When an exchange pallet arrives in a laser cutter, a fixed inductive switch must see it and stop the drive; this part, on the pallet's leading end, is the target. With the pallet in place, the 12 mm switch has its axis 25 mm ahead of the steel end tube and at the middle of that tube's 80 mm height, looks outward across the travel from a face 576 mm off the pallet's centreline, and senses mild steel up to 8 mm away. The pallet may wander 2 mm sideways on its tracks, nothing may stand above or below the end tube because two pallets pass one over the other, fine metal dust settles everywhere, and 240 are needed a year.

What counts here is a steel face that slides past the switch at a safe gap. The sensed leg lies 580 mm from the centreline, 4 mm from the switch. With 2 mm of wander the gap runs from 2 to 6 mm, so the pallet neither strikes the switch nor leaves its 8 mm range. That range holds for mild steel, which also welds to the end tube.

The leg reaches 35 mm ahead of the tube and so passes the switch's axis by 10 mm when the pallet is in place.

I fold the flag as a U from 4 mm sheet, 170 mm across. The second leg ties the free end back to the tube, so a knock does not bend the sensed leg alone. It is 76 mm high and stays within the tube's 80 mm. Laser cutting and two plain bends need no tooling of their own.

CAD program (CadQuery, mm):

```python
"""Switch flag, drawn from the middle of the pallet's underside: x runs toward the leading end, y across the travel, z up."""

import cadquery as cq

PALLET_L = 3160
PALLET_H = 80
FLAG_Y, FLAG_OUT, FLAG_T = (580, 750), 35, 4

x = PALLET_L / 2
width = FLAG_Y[1] - FLAG_Y[0]
height = PALLET_H - 4

inside = (
    cq.Workplane("XY", origin=(x, FLAG_Y[0] + FLAG_T, 2))
    .box(FLAG_OUT - FLAG_T, width - 2 * FLAG_T, height, centered=False)
    .edges("|Z and >X")
    .fillet(FLAG_T)
)

# the stop switch senses its near leg
flag = (
    cq.Workplane("XY", origin=(x, FLAG_Y[0], 2))
    .box(FLAG_OUT, width, height, centered=False)
    .edges("|Z and >X")
    .fillet(2 * FLAG_T)
    .cut(inside)
)

result = flag
```
